A rope turns the shank of a left-leg exoskeleton through this pulley. Datum: knee axis; w outward from the rope's plane; angles from the shank's line toward the calf; mm.
- Bearings: 30 × 7 at w = −16 to −9, and 26 × 5 at w = −0.9 to 4.1; outer rings pressed in.
- Rope: 3.2, at radius 42, wraps up to 124°. It comes with a 7.9 ball on its end, which pulls at −71.5°. If the rope goes slack, the ball runs on past there and must stay in its plane.
- Shank spar: face w = −6, bore 34.04 down to w = −16.2, its mouth chamfered 1.6; 5 mm dowel at radius 24, −65°; M4 screws at −4°, −126° and −187°.
- Stops: a fixed lug, radius 18 to 32.8, reaches in to w = −0.7. Its pads, centred at radius 23, end the travel at 0 and 105°: their faces then lie 3.5 off the lines at −187° and −4°, on the lug's side.
- Room: radius 49.5, w up to 6.7; the shank's guard has a wall at radius 46.5, below w = 4, and a floor at w = −6. From the floor a tongue, radius 40.6 to 43.8 and −88° to −74°, rises to w = −1.8 and keeps the rope from slipping out toward the leg.
- Pull: 1,240 N, at most 1,500 N. Ten a year.

Rope, bearings, shank and stops all meet here, at up to 1,500 N × 42 mm = 63 N m, so it is 7075-T6. The seats and the 34 mm pilot are turned; rim and windows are then milled from both sides.

The drum's radius of 40.4 puts the rope at 42. The rope pulls through an eye 3.6 mm wide, which is open toward the leg so that the rope can be laid in with its ball on. Past the eye the rim drops to radius 37.6, a track for the slack ball, and a 0.9 mm flange roofs it.

Four spokes join rim and hub. Three take the screws, and the 8 mm one takes the pressed dowel, which can carry the whole torque: 63 N m / 24 mm = 2.6 kN. One window spans 177°, so that the lug can stand in it, and the spokes at its two ends meet the pads.

Coves of 1.5 mm round the pilot's shoulder and the windows' floors relieve the spokes' roots.

The model, in FreeCAD:

```python
"""Left pulley."""

import math
import FreeCAD as App
import Part
from FreeCAD import Vector

ROPE_R = 42  # the rope's radius on the pulley
GUARD_R = 47.5
DOWEL = (5, 14)
DOWEL_GRIP = 0.02
ROPE_D = 3.2
DRUM_R, DRUM_START, DRUM_WALL = ROPE_R - ROPE_D / 2, -196, 2
TRACK_R, TRACK_WALL = 37.6, 1.2  # the slack ball's track
PULLEY_FACE, ROOF, PULLEY_TOP = -6, 4.2, 5.1  # the flange roofs the slack ball's track
EYE_ANGLES, EYE_R, EYE_W, EYE_CORNER, EYE_LEAD = (-88, -74), 46, 3.6, 1, 6  # the rope slides through the eye, and its ball pulls on it
BALL_SEAT_D, BALL_ANGLE = 8, -71.5
PILOT_COVE = 1.5  # the spokes' roots: at the pilot's shoulder and round the windows' floors
OUTLINE_CORNER, WINDOW_CORNER, WINDOW_DEPTH = 3.2, 2.7, PULLEY_TOP - PULLEY_FACE + PILOT_COVE + 0.3
PULLEY_HUB_R = 15
PILOT_D, PILOT_END = 34, -16
PULLEY_CHAMFER = 0.4
SPOKE_W, SPOKE_BOSS_D, DOWEL_SPOKE_W = 2.5, 7, 8  # the last spoke, whose root is in tension, is as wide as its boss
SPOKE_ANGLES = range(-4, -188, -61)  # the first and the last meet the stop pads
DOWEL_ANGLE = SPOKE_ANGLES[1]  # a dowel in this spoke takes the torque, and the others take a screw each
PULLEY_SCREW_R = 24
MAIN_BEARING, ROPE_BEARING = (30, 7, 3.2), (26, 5, 2.4)  # 6903 by the leg and 6803 under the rope: outside, width, ball
SEAT_GRIP = 0.02
LIP_D, LIP_T = 24, 1
BEARING_STOP = PULLEY_TOP - LIP_T
M4 = 4
UP = Vector(0, 0, 1)


def polar(r, angle, z=0):
    return Vector(r * math.cos(math.radians(angle)), r * math.sin(math.radians(angle)), z)


def arc(r, first, last, z):
    return Part.Arc(polar(r, first, z), polar(r, (first + last) / 2, z), polar(r, last, z)).toShape()


def sector(r, first, last, bottom, top):
    shape = Part.makeCylinder(r, top - bottom, Vector(0, 0, bottom), UP, last - first)
    return shape.rotated(Vector(), UP, first)


def near(edges, *points):
    return [min(edges, key=lambda e: math.dist((e.CenterOfMass.x, e.CenterOfMass.y), (p.x, p.y))) for p in points]


def pulley_window(k):
    """The window after a spoke; the last is the wide one, in which the fixed lug stands."""
    wide = k == len(SPOKE_ANGLES) - 1
    first, last = (SPOKE_ANGLES[0], SPOKE_ANGLES[k] + 360) if wide else (SPOKE_ANGLES[k + 1], SPOKE_ANGLES[k])
    floor = PULLEY_TOP - WINDOW_DEPTH
    r = DRUM_R - DRUM_WALL if last < EYE_ANGLES[0] else TRACK_R - TRACK_WALL
    window = sector(r, first, last, floor, PULLEY_TOP)
    window = window.cut(Part.makeCylinder(PULLEY_HUB_R, WINDOW_DEPTH, Vector(0, 0, floor)))
    for angle in (first, last):
        width = SPOKE_BOSS_D if wide or angle == SPOKE_ANGLES[-1] else DOWEL_SPOKE_W if angle == DOWEL_ANGLE else SPOKE_W
        spoke = Part.makeBox(GUARD_R, width, WINDOW_DEPTH, Vector(0, -width / 2, floor))
        window = window.cut(spoke.rotated(Vector(), UP, angle))
        if width < SPOKE_BOSS_D:
            boss = Part.makeCylinder(SPOKE_BOSS_D / 2, WINDOW_DEPTH, Vector(PULLEY_SCREW_R, 0, floor))
            window = window.cut(boss.rotated(Vector(), UP, angle))
    window = window.removeSplitter()
    window = window.makeFillet(WINDOW_CORNER, [e for e in window.Edges if e.BoundBox.ZLength > WINDOW_DEPTH / 2])
    return window.makeFillet(PILOT_COVE, [e for e in window.Edges if e.CenterOfMass.z < floor + 0.01])


def pulley_rim():
    """The drum, the eye's block, and the track on which the ball runs when the rope is slack."""
    z = PULLEY_FACE
    touch = DRUM_START - math.degrees(math.acos(TRACK_R / DRUM_R))
    outline = Part.Wire([
        arc(TRACK_R, EYE_ANGLES[1], touch + 360, z),
        Part.LineSegment(polar(TRACK_R, touch, z), polar(DRUM_R, DRUM_START, z)).toShape(),
        arc(DRUM_R, DRUM_START, EYE_ANGLES[0], z),
        Part.LineSegment(polar(DRUM_R, EYE_ANGLES[0], z), polar(EYE_R, EYE_ANGLES[0], z)).toShape(),
        arc(EYE_R, *EYE_ANGLES, z),
        Part.LineSegment(polar(EYE_R, EYE_ANGLES[1], z), polar(TRACK_R, EYE_ANGLES[1], z)).toShape(),
    ])
    rim = Part.Face(outline).extrude(Vector(0, 0, ROOF - PULLEY_FACE))
    rim = rim.makeFillet(EYE_CORNER, near(rim.Edges, *(polar(EYE_R, a) for a in EYE_ANGLES)))
    return rim.makeFillet(OUTLINE_CORNER, near(rim.Edges, polar(TRACK_R, EYE_ANGLES[1]), polar(DRUM_R, EYE_ANGLES[0])))


def make_left_pulley():
    small, large, pilot = (ROPE_BEARING[0] - SEAT_GRIP) / 2, (MAIN_BEARING[0] - SEAT_GRIP) / 2, PILOT_D / 2
    shoulder = PILOT_END + MAIN_BEARING[1]
    c = PULLEY_CHAMFER
    points = [Vector(x, 0, z) for x, z in (
        (pilot, PULLEY_FACE - PILOT_COVE),
        (pilot, PILOT_END + c), (pilot - c, PILOT_END),
        (large + c, PILOT_END), (large, PILOT_END + c),
        (large, shoulder),
        (small + c, shoulder), (small, shoulder + c),
        (small, BEARING_STOP), (LIP_D / 2, BEARING_STOP),
        (LIP_D / 2, PULLEY_TOP), (GUARD_R, PULLEY_TOP), (GUARD_R, PULLEY_FACE),
        (pilot + PILOT_COVE, PULLEY_FACE),
    )]
    inset = PILOT_COVE * (1 - math.sqrt(0.5))
    cove = Part.Arc(points[-1], Vector(pilot + inset, 0, PULLEY_FACE - inset), points[0]).toShape()
    section = Part.Face(Part.Wire(Part.makePolygon(points).Edges + [cove]))
    pulley = section.revolve(Vector(), UP, 360)

    around = Part.makeCylinder(GUARD_R + 1, ROOF - PULLEY_FACE, Vector(0, 0, PULLEY_FACE))
    pulley = pulley.cut(around.cut(pulley_rim()))

    # the eye is open toward the leg, so that the rope is laid in
    eye = sector(DRUM_R + EYE_W, EYE_ANGLES[0] - EYE_LEAD, BALL_ANGLE, PULLEY_FACE, EYE_W / 2)
    eye = eye.cut(Part.makeCylinder(DRUM_R, EYE_W / 2 - PULLEY_FACE, Vector(0, 0, PULLEY_FACE)))
    pulley = pulley.cut(eye)

    seat = Part.makeSphere(BALL_SEAT_D / 2, polar(ROPE_R, BALL_ANGLE), UP, 0, 90, 360)
    seat = seat.fuse(Part.makeCylinder(BALL_SEAT_D / 2, -PULLEY_FACE, polar(ROPE_R, BALL_ANGLE, PULLEY_FACE)))
    pulley = pulley.cut(seat)

    for k in range(len(SPOKE_ANGLES)):
        pulley = pulley.cut(pulley_window(k))

    for angle in SPOKE_ANGLES:
        d = DOWEL[0] - DOWEL_GRIP if angle == DOWEL_ANGLE else M4
        pulley = pulley.cut(Part.makeCylinder(d / 2, WINDOW_DEPTH, polar(PULLEY_SCREW_R, angle, PULLEY_TOP - WINDOW_DEPTH)))
    return pulley.removeSplitter()


result = make_left_pulley()
Part.show(result)
```
